The bolts of a robot's shoulder joint are reached through a round opening in the outer side of its cast arm, and this part closes that opening flush with the arm's curved skin, yet comes off for service. The opening is 190 mm wide and ends on a flat seat that runs inward to a 156 mm pocket, with four M5 threads, 10 mm deep, on a 171 mm circle at 45° to the arm's length; above the seat the arm's skin stands 38 mm high at the centre, about 56 mm at the rim toward the elbow and about 20 mm at the other three sides. It swings with the arm at up to 210°/s among weld spatter and dust, carries no load, and is needed 120 times a year.

The outer face must continue a free-form cast skin, so I cast the cap in sand from A356, with its top taken from the arm's own surface. Only the seat is faced, and the rim skimmed to size in the same setting.

The rim is 189 mm at the seat, half a millimetre clear all round, and narrows outward by 1.5° of draft. As cast it would not hold that gap: sand casting scatters by about 1 mm either way at this size, which uses up all the play, and a large cap would not go in. So the rim is turned down to 189 mm wherever it comes out larger; a cap that comes out small keeps its cast rim, up to 1 mm clear all round. To save swinging mass the cap is hollow from below, with 5 mm side walls and a 6 mm crown.

The skin is up to 56 mm above the seat, so screws through the crown would be long and would bend it. Instead four 18 mm posts stand at the rim. Each is counterbored 9.5 mm wide from outside down to 4 mm above the seat. Short M5 x 12 screws then clamp solid metal, and their heads lie well below the skin. The posts stand up to about 45 mm tall in the hollow, and straight ones would tear the sand as the pattern is drawn. So they have 1.5° of draft too, from 18 mm at the seat to about 20 mm at the crown of the tallest.

CAD program (build123d, mm):

```python
"""Shoulder cap, drawn in the arm's frame: y is the shoulder joint's axis, the seat lies on y = -216, the skin looks toward -y, and z runs toward the elbow."""

from bisect import bisect
from functools import cache
from itertools import accumulate
from math import copysign, cos, hypot, pi, radians, sin, sqrt, tan
from typing import NamedTuple
from build123d import *

UPPER_ARM = 840
FRONT = (1, 0, 0)
LEFT = (0, 1, 0)
RIGHT = (0, -1, 0)
UP = (0, 0, 1)
DOWN = (0, 0, -1)
ORIGIN = (0, 0, 0)
TIGHT = 0.02  # a press fit's interference
DRAFT = 1.5
PITCH = {3: 0.5, 4: 0.7, 5: 0.8, 6: 1, 8: 1.25, 10: 1.5, 12: 1.75, 16: 2}
CLEARANCE = {3: 3.4, 4: 4.5, 5: 5.5, 6: 6.6, 8: 9, 10: 11, 12: 13.5, 16: 18}
COUNTERBORE = {3: 6.5, 4: 8, 5: 9.5, 6: 11, 8: 14, 10: 18, 12: 20, 16: 34}
CAP_HEAD = {3: (5.5, 2.5), 4: (7, 3), 5: (8.5, 4), 6: (10, 5), 8: (13, 6), 10: (16, 8), 12: (18, 10), 16: (24, 14)}  # ISO 4762: head, key


def facing(way, point=ORIGIN):
    """The plane through a point that looks along a way."""
    return Plane(point, x_dir=LEFT if abs(way[0]) > 0.7 else FRONT, z_dir=way)


def at(point, way=UP, turn=0):
    return facing(way, point).location * Rot(0, 0, turn)


def polar(r, angle):
    return r * cos(radians(angle)), r * sin(radians(angle))


def spaced(count, first=0):
    return [first + k * 360 / count for k in range(count)]


def circle_of(centre, way, pcd, angles):
    return [tuple(facing(way, centre).from_local_coords(polar(pcd / 2, a))) for a in angles]


class Holes(NamedTuple):
    """Like holes, drilled against "way" from their mouths. sink: depth of a counterbore or spot face; above: metal that may stand over the mouth."""
    mouths: list
    way: tuple
    d: float
    depth: float
    thread: int = 0
    blind: bool = False
    sink_d: float = 0
    sink: float = 0
    above: float = 0
    fine: float = 0

    def pitch(self):
        return self.fine or PITCH.get(self.thread, 0)

    def seats(self, lift=0):
        return [at(p, self.way) * Pos(0, 0, lift - self.sink) for p in self.mouths]

    def drilled(self):
        """Depth of the drill's full diameter."""
        return self.depth + (3 * self.pitch() if self.blind else 0)


def passing(mouths, way, size, depth, sink=0, above=0):
    return Holes(mouths, way, CLEARANCE[size], depth, 0, False, COUNTERBORE[size] if sink or above else 0, sink, above)


def tapped(mouths, way, size, depth, blind=True, above=0):
    return Holes(mouths, way, size, depth, size, blind, above=above)


class Pin(NamedTuple):
    """ISO 2338, or ISO 8735 with a thread to pull it by: pressed into one piece, and a slip fit in the other."""
    d: int
    length: int
    thread: int = 0

    def tight(self, mouths, way):
        return Holes(mouths, way, self.d - TIGHT, self.length / 2 + 1, blind=True)

    def slip(self, mouths, way):
        return Holes(mouths, way, self.d + 0.03, self.length / 2 + 1, blind=True)


LINK_DOWEL = Pin(8, 16)


class ScrewPlug(NamedTuple):
    """DIN 906."""
    d: int
    pitch: float
    length: float


HUB_PLUG = ScrewPlug(16, 1.5, 10)


def half_section(points):
    return Face(Wire.make_polygon([(r, 0, z) for r, z in points]))


def drill(*patterns):
    """Cuts holes into the part that is being built; blind ones end in the drill's point."""
    for holes in patterns:
        r, top = holes.d / 2, holes.above + 0.01
        mouth = [(holes.sink_d / 2, top), (holes.sink_d / 2, -holes.sink), (r, -holes.sink)] if holes.sink_d else [(r, top)]
        core = (holes.d - holes.pitch()) / 2
        pilot = [(core, -holes.depth), (core, -holes.drilled())] if holes.thread and holes.blind else []
        tip = -holes.drilled() - (0.6 * core if holes.blind else 0)
        cutter = Solid.revolve(half_section([(0, top), *mouth, (r, -holes.depth), *pilot, (0, tip)]), 360, Axis.Z)
        with Locations(*[at(p, holes.way) for p in holes.mouths]):
            add(cutter, mode=Mode.SUBTRACT)


def drilled(casting, *patterns):
    with BuildPart() as piece:
        add(casting)
        drill(*patterns)
    return piece.part


class Bore(NamedTuple):
    """A stepped seat, cut against "way" from its mouth: (diameter, depth) from the widest step down."""
    mouth: tuple
    way: tuple
    steps: list
    above: float = 0


def polygon(points):
    return Face(Wire.make_polygon(points))


def boss(top, way, d, height, draft=DRAFT):
    """A round boss that widens from its top back into the work."""
    return Solid.make_cone(d / 2 + height * tan(radians(draft)), d / 2, height, facing(way, top).offset(-height))


def even(rows, count):
    """Rows at even steps, on curves through the given ones that never overshoot them."""
    steps = [hypot(b[0] - a[0], max(abs(v - u) for u, v in zip(a[1:], b[1:]))) for a, b in zip(rows, rows[1:])]
    rates = [[(v - u) / h for u, v in zip(a, b)] for a, b, h in zip(rows, rows[1:], steps)]
    slopes = [rates[0], *([2 * p * q / (p + q) if p * q > 0 else 0 for p, q in zip(a, b)] for a, b in zip(rates, rates[1:])), rates[-1]]
    out = []
    for i in range(count):
        s, k = i * sum(steps) / (count - 1), 0
        while k < len(steps) - 1 and s > steps[k]:
            s, k = s - steps[k], k + 1
        t, h = s / steps[k], steps[k]
        out.append([(1 + 2 * t) * (1 - t) ** 2 * a + t * (1 - t) ** 2 * h * p + t * t * (3 - 2 * t) * b + t * t * (t - 1) * h * q
                    for a, b, p, q in zip(rows[k], rows[k + 1], slopes[k], slopes[k + 1])])
    return out


class Ring(NamedTuple):
    """A bearing or lip seal: bore, outside and width."""
    d: float
    od: float
    width: float

    def name(self):
        return f"{self.d} x {self.od} x {self.width}"


SHAFT_SEAL = Ring(30, 47, 7)
J2_SEAL = Ring(35, 52, 7)
HUB_WASHERS = {12: (13, 24, 2.5), 10: (10.5, 20, 2)}


class Motor(NamedTuple):
    """The flange's face lies on z = 0, the keyed shaft points to +z and the sockets to +x."""
    size: float
    length: float
    flange: float
    pilot: float
    pcd: float
    screw: int
    shaft: int
    reach: float
    shoulder: float
    end_screw: int
    plug: float
    seal: Ring = None  # an oil seal in its nose

    def stations(self):
        """Where the stator and the brake end."""
        return -round(0.62 * self.length), -round(0.82 * self.length)

    def corners(self, centre=ORIGIN, way=UP):
        return circle_of(centre, way, self.pcd, spaced(4, 45))

    def holes(self):
        return passing(self.corners((0, 0, -self.flange)), DOWN, self.screw, self.flange)

    def end_hole(self):
        return tapped([(0, 0, self.reach)], UP, self.end_screw, 3 * self.end_screw)

    def sockets(self):
        """Power and brake on the stator, signals on the encoder."""
        stator, brake = self.stations()
        return (at((self.size / 2, 0.17 * self.size, stator + self.plug), FRONT), at((0.42 * self.size, -0.17 * self.size, (brake - self.length) / 2), FRONT))

    def octagon(self, z, scale=1.0):
        half, flat = scale * self.size / 2, self.pcd / sqrt(2) - CAP_HEAD[self.screw][0] - self.size / 2
        cut = min(flat, half * 0.65)
        return polygon([(half, -cut, z), (half, cut, z), (cut, half, z), (-cut, half, z), (-half, cut, z), (-half, -cut, z), (-cut, -half, z), (cut, -half, z)])


LARGE_PLUG = 24
J2_MOTOR = Motor(130, 240, 13, 110, 145, 8, 24, 50, 4, 6, LARGE_PLUG)
MAIN_MOTOR = Motor(100, 200, 10, 95, 115, 6, 19, 45, 4, 6, LARGE_PLUG)
DOWEL_SLOT_L = 10


class Reducer(NamedTuple):
    """The case's flange stands on z = 0 and shows as a black ring; the carrier looks along +z, the motor stands behind."""
    od: float
    flange: float
    spigot: float
    reach: float
    case_pcd: float
    case_screws: int
    carrier: float
    pcd: float
    bolts: int
    bolt: int
    ratio: float
    motor: Motor
    seal: Ring

    def face(self):
        return self.flange + 8

    def motor_z(self):
        return -8 - self.motor.reach

    def o_ring(self):
        return self.spigot - 3.2, 2

    def case_holes(self):
        return passing(circle_of((0, 0, self.flange), UP, self.case_pcd, spaced(self.case_screws)), UP, 8, self.flange, sink=8)

    def carrier_taps(self):
        return tapped(circle_of((0, 0, self.face()), UP, self.pcd, spaced(self.bolts)), UP, self.bolt, 21)

    def dowel_hole(self):
        return LINK_DOWEL.tight(circle_of((0, 0, self.face()), UP, self.pcd, [180 / self.bolts]), UP)

    def housing(self, mouth):
        """Seats and holes in the casting that carries case and motor; mouth: the middle of its face, which looks to the right."""
        x, y, z = mouth
        back, wall = (x, y - self.motor_z(), z), -self.motor_z() - self.reach - GREASE_GAP
        return (Bore(mouth, RIGHT, [(self.spigot, self.reach + GREASE_GAP)]), Bore(back, LEFT, [(self.motor.pilot, 4), (self.seal.od, 4 + self.seal.width + 0.5), (self.seal.d + 5, wall + 1)]),
                tapped(circle_of(mouth, RIGHT, self.case_pcd, spaced(self.case_screws)), RIGHT, 8, 20), tapped(self.motor.corners(back, LEFT), LEFT, self.motor.screw, self.motor.screw + 6))


GREASE_GAP = 4
J2_REDUCER = Reducer(222, 20, 182, 32, 202, 16, 160, 128, 12, 12, 141, J2_MOTOR, J2_SEAL)
J3_REDUCER = Reducer(176, 40, 140, 30, 158, 12, 122, 96, 10, 10, 105, MAIN_MOTOR, SHAFT_SEAL)
J2_FACE = -93
J3_FACE = -52  # the elbow's face for the J3 case
SHOULDER_FACE, ELBOW_FACE = J2_FACE - J2_REDUCER.flange - 2, J3_FACE - J3_REDUCER.flange - 2
SHOULDER_R, ELBOW_HUB_R = 116, 94
ARM_ROWS = [(0, -SHOULDER_R, SHOULDER_R, -254, -102), (70, -126, 95, -269, -110), (150, -138, 56, -278, -134), (250, -153, 17, -282, -142), (350, -161, -3, -281, -141), (450, -160, -8, -273, -139),
            (550, -149, 1, -262, -134), (650, -131, 23, -255, -126), (720, -116, 49, -244, -112), (780, -103, 78, -221, -92), (UPPER_ARM, -ELBOW_HUB_R, ELBOW_HUB_R, -196, -82)]
ARM_WIDEST = (-190, -135)  # the parting's y at the two axes
ARM_FULL = (5, 2.8)  # how square the inner and the outer side are


class Hub(NamedTuple):
    """An end of the arm: its reducer, the axis' height, its face, the pocket for the bolts and the seat of the cap."""
    reducer: Reducer
    z: float
    face: float
    pocket: float
    seat: float
    cap: float

    def floor(self):
        return self.face - 28

    def recess(self):
        return Bore((0, self.face, self.z), LEFT, [(self.reducer.carrier, 6)])

    def middle_hole(self):
        """The grease outlet, and the way to the bolt of the reducer's input."""
        return tapped([(0, self.floor(), self.z)], RIGHT, HUB_PLUG.d, 22, blind=False)._replace(fine=HUB_PLUG.pitch)

    def dowel_slot(self):
        """The recess centres the carrier; its dowel only clocks it, in a radial slot. The mouths are the centres of the slot's ends"""
        ends = [self.reducer.pcd + side * (DOWEL_SLOT_L - LINK_DOWEL.d) for side in (-1, 1)]
        return LINK_DOWEL.slip([p for pcd in ends for p in circle_of((0, self.face - 6, self.z), RIGHT, pcd, [180 / self.reducer.bolts])], LEFT)

    def washer(self):
        return HUB_WASHERS[self.reducer.bolt]

    def bolt_holes(self):
        return passing(circle_of((0, self.floor() + 2, self.z), RIGHT, self.reducer.pcd, spaced(self.reducer.bolts)), RIGHT, self.reducer.bolt, 20, above=2)._replace(sink_d=self.washer()[1] + 1)

    def cap_points(self, y):
        return circle_of((0, y, self.z), RIGHT, (self.pocket + self.cap) / 2 - 2, spaced(4, 45))

    def cap_taps(self):
        return tapped(self.cap_points(self.seat), RIGHT, 5, 10)

    def cap_holes(self):
        return passing(self.cap_points(self.seat - 4), RIGHT, 5, 4, above=70)

    def cap_room(self, stock=0.0):
        return Solid.make_cylinder(self.cap / 2 - stock, 100, facing(RIGHT, (0, self.seat - stock, self.z)))


HUBS = (Hub(J2_REDUCER, 0, SHOULDER_FACE, 156, -216, 190), Hub(J3_REDUCER, UPPER_ARM, ELBOW_FACE, 120, -152, 150))
CAP_CROWN, CAP_WALL = 6, 5
DIMPLE = (5, UPPER_ARM + 36, 38)  # x, z and diameter of the recess in the elbow cap


def arm_parting(z):
    return ARM_WIDEST[0] + (ARM_WIDEST[1] - ARM_WIDEST[0]) * z / UPPER_ARM


def arm_section(z, x0, x1, y0, y1):
    """Two half superellipses that lean in from the parting by the draft."""
    mid, x, half, edges = arm_parting(z), (x0 + x1) / 2, (x1 - x0) / 2, []
    for high, power in zip((y1 - mid, y0 - mid), ARM_FULL):
        lean = min(tan(radians(DRAFT)) * abs(high), 0.6 * half)
        turns = [k * pi / 400 for k in range(401)]
        rise = [abs(sin(t)) ** (2 / power) if 0 < k < 400 else 0 for k, t in enumerate(turns)]
        fine = [Vector(x + (half - lean * r) * copysign(abs(cos(t)) ** (2 / power), cos(t)), mid + high * r, z) for t, r in zip(turns, rise)]
        run = [0, *accumulate((b - a).length for a, b in zip(fine, fine[1:]))]
        spots = [(bisect(run, s := run[-1] * k / 12) - 1, s) for k in range(1, 12)]
        points = [fine[0], *(fine[i] + (fine[i + 1] - fine[i]) * ((s - run[i]) / (run[i + 1] - run[i])) for i, s in spots), fine[-1]]
        ways = [Vector(-lean, way * high, 0).normalized() * (run[-1] / 12) for way in (1, -1)]
        edges.append(Edge.make_spline(points, ways, parameters=list(range(13)), scale=False))
    return Wire(edges)


def hub_rows(row, way):
    """Rows that close an end as a dome about the joint's axis."""
    z, _, r, y0, y1 = row
    rows = []
    for f in (0.97, 0.9, 0.8, 0.65, 0.5, 0.35, 0.22, 0.12):
        s = z + way * r * sqrt(1 - f * f)
        rows.append((s, -r * f, r * f, arm_parting(s) + (y0 - arm_parting(z)) * f ** 0.85, arm_parting(s) + (y1 - arm_parting(z)) * f ** 0.42))
    return rows


@cache
def arm_rows():
    return even(hub_rows(ARM_ROWS[0], -1)[::-1] + ARM_ROWS + hub_rows(ARM_ROWS[-1], 1), 48)


@cache
def arm_body():
    return Solid.make_loft([arm_section(*row) for row in arm_rows()])


def dimple(hub, wall=0.0):
    x, z, d = DIMPLE
    return boss((x, hub.seat - 20 + wall, z), LEFT, d - 2 + 2 * wall, 50, 5)


def hub_cap_casting(hub, stock=0.0):
    """Cut from the arm's own skin, so that it lies flush."""
    plug = lambda d: Solid.make_cone(d / 2 + stock * tan(radians(DRAFT)), d / 2 - (80 - stock) * tan(radians(DRAFT)), 80, facing(RIGHT, (0, hub.seat + stock, hub.z)))
    with BuildPart() as hollow:
        add(plug(hub.cap - 1 - 2 * CAP_WALL))
        add(arm_body().moved(Pos(0, CAP_CROWN, 0)), mode=Mode.INTERSECT)
        add([boss(point, LEFT, 18, 80) for point in hub.cap_points(hub.seat + stock)], mode=Mode.SUBTRACT)  # the screws' posts, with draft
        if hub is HUBS[1]:
            add(dimple(hub, CAP_WALL), mode=Mode.SUBTRACT)
    with BuildPart() as cap:
        add(plug(hub.cap - 1))  # the rim is turned down to this diameter wherever it is cast larger
        add(arm_body(), mode=Mode.INTERSECT)
        add(hollow.part, mode=Mode.SUBTRACT)
        if hub is HUBS[1]:
            add(dimple(hub), mode=Mode.SUBTRACT)
    return cap.part


hub = HUBS[0]

result = drilled(hub_cap_casting(hub), hub.cap_holes())
```
